This plate closes the bottom of a racing quadcopter's frame and carries its battery. Datum: craft centre, x sideways, y to the rear.

Four arms, 6 mm thick, lie on top and butt along both centre lines. Each leads to a motor at (±109, ±109) that lifts 20 N. M3 countersunk screws, heads 6.72 mm across, come up from below at (±15.25, ±15.25), (±5, ±30) and (±18, ±34.5).

A 2 mm rubber pad and a 340 g pack, 35 mm wide, press against the underside, so no head may touch them. A 20 x 2 mm strap has to pass between this plate and the arms at y = 0 and down round the pack. A 10 g landing pulls it with 33 N.

Two screws in the deck above, at (±10.5, -54.6) with 5.5 mm heads, must be reachable from below. We need 300 a year.

The strap decides the thickness. It needs a passage under the arms, so a channel 22 mm wide and 2.5 mm deep is milled into the top of a 4 mm plate, leaving a 1.5 mm floor. The channel flares toward its mouths, and the floor's edges are chamfered 0.5 mm where the strap bends over them. At the mouths the plate steps in from 29.5 to 22 mm either side of centre, which keeps the strap from sliding fore and aft.

The twelve screw holes are countersunk deep enough to put the heads 1 mm under the face, clear of the pack. About 1.2 mm of straight hole remains above each cone.

6061-T6 mills cleanly and is light. The channel, windows and outline are cut from above, then the plate is turned over for the countersinks. Two 6.5 mm holes at the nose pass a driver and the 5.5 mm screw heads. Four windows take out metal between the screws.

CAD program (CadQuery, mm):

```python
"""Lower plate."""

import math

import cadquery as cq

LOWER_T = 4
M3_CLEAR = 3.2
M3_SINK, HEAD_SUNK = 6.72, 1  # countersink for ISO 10642; the heads lie this far under the face, clear of the pack
STACK = 30.5  # standard 30.5 mm board stack
ROOT_SCREW = (5, 30)
POD_SCREW = (18, 34.5)
NOSE_FOOT = (10.5, -54.6)
DRIVER_HOLE = 6.5
STRAP_X, CHANNEL_W, CHANNEL_DEEP = 22, 22, 2.5  # the strap lies in a channel under the arms, with flared and chamfered mouths
CHANNEL_HALF, MOUTH_CHAMFER, MOUTH_HALF = [(15, -CHANNEL_W / 2, 10), (45, -22, 0), (45, 22, 0), (15, CHANNEL_W / 2, 10)], 0.5, 8.5
LOWER_HALF = [(13, -63, 3), (23, -44, 8), (29.5, -30, 6), (29.5, -CHANNEL_W / 2, 1), (STRAP_X, -CHANNEL_W / 2, 2.5),
              (STRAP_X, CHANNEL_W / 2, 2.5), (29.5, CHANNEL_W / 2, 1), (29.5, 30, 6), (23, 44, 8), (17, 60, 3)]
LOWER_WINDOWS = [(-43, 24, 14), (-18.5, 17, 10), (18.5, 17, 10), (46, 24, 20)]
WINDOW_R = 3
ROTORS = {"front left": (1, -1, 64), "front right": (-1, -1, -2), "rear right": (-1, 1, -1), "rear left": (1, 1, 60)}
CORNERS = [(sx, sy) for sx, sy, _ in ROTORS.values()]


def four(x, y):
    return [(sx * x, sy * y) for sx, sy in CORNERS]


def both_sides(half):
    return half + [(-x, *rest) for x, *rest in reversed(half)]


def outline(corners, z=0):
    """The closed outline through corners (x, y, radius), at height z."""
    points = [cq.Vector(x, y) for x, y, _ in corners]
    wire = cq.Workplane("XY", origin=(0, 0, z))
    for i, (_, _, radius) in enumerate(corners):
        corner = points[i]
        back = (points[i - 1] - corner).normalized()
        ahead = (points[(i + 1) % len(points)] - corner).normalized()
        half_angle = back.getAngle(ahead) / 2
        start = corner + back * (radius / math.tan(half_angle))
        wire = wire.lineTo(start.x, start.y) if i else wire.moveTo(start.x, start.y)
        if radius:
            middle = corner + (back + ahead).normalized() * (radius / math.sin(half_angle) - radius)
            end = corner + ahead * (radius / math.tan(half_angle))
            wire = wire.threePointArc((middle.x, middle.y), (end.x, end.y))
    return wire.close()


STACK_HOLES = four(STACK / 2, STACK / 2)
FRAME_HOLES = STACK_HOLES + four(*ROOT_SCREW) + four(*POD_SCREW)

floor, cone = LOWER_T - CHANNEL_DEEP, 2 * MOUTH_CHAMFER
plate = outline(both_sides(LOWER_HALF)).extrude(LOWER_T)
plate = plate.cut(outline(both_sides(CHANNEL_HALF), floor).extrude(CHANNEL_DEEP))

for x in (STRAP_X + MOUTH_CHAMFER, -STRAP_X - MOUTH_CHAMFER):  # the strap bends over these edges
    plate = plate.cut(
        cq.Workplane("XZ")
        .polyline([(x, floor - cone), (x + cone, floor), (x - cone, floor)])
        .close()
        .extrude(MOUTH_HALF, both=True)
    )
    for y in (MOUTH_HALF, -MOUTH_HALF):
        plate = plate.cut(cq.Workplane(obj=cq.Solid.makeCone(0, cone, cone, pnt=cq.Vector(x, y, floor - cone))))

for y, width, length in LOWER_WINDOWS:
    plate = plate.cut(
        cq.Workplane("XY", origin=(0, y, 0)).rect(width, length).extrude(LOWER_T).edges("|Z").fillet(WINDOW_R)
    )

plate = plate.cut(
    cq.Workplane("XY").pushPoints(both_sides([NOSE_FOOT])).circle(DRIVER_HOLE / 2).extrude(LOWER_T)
)

result = (
    plate.faces("<Z")
    .workplane(origin=(0, 0, 0))
    .pushPoints(FRAME_HOLES)
    .cskHole(M3_CLEAR, M3_SINK + 2 * HEAD_SUNK, 90)
)
```
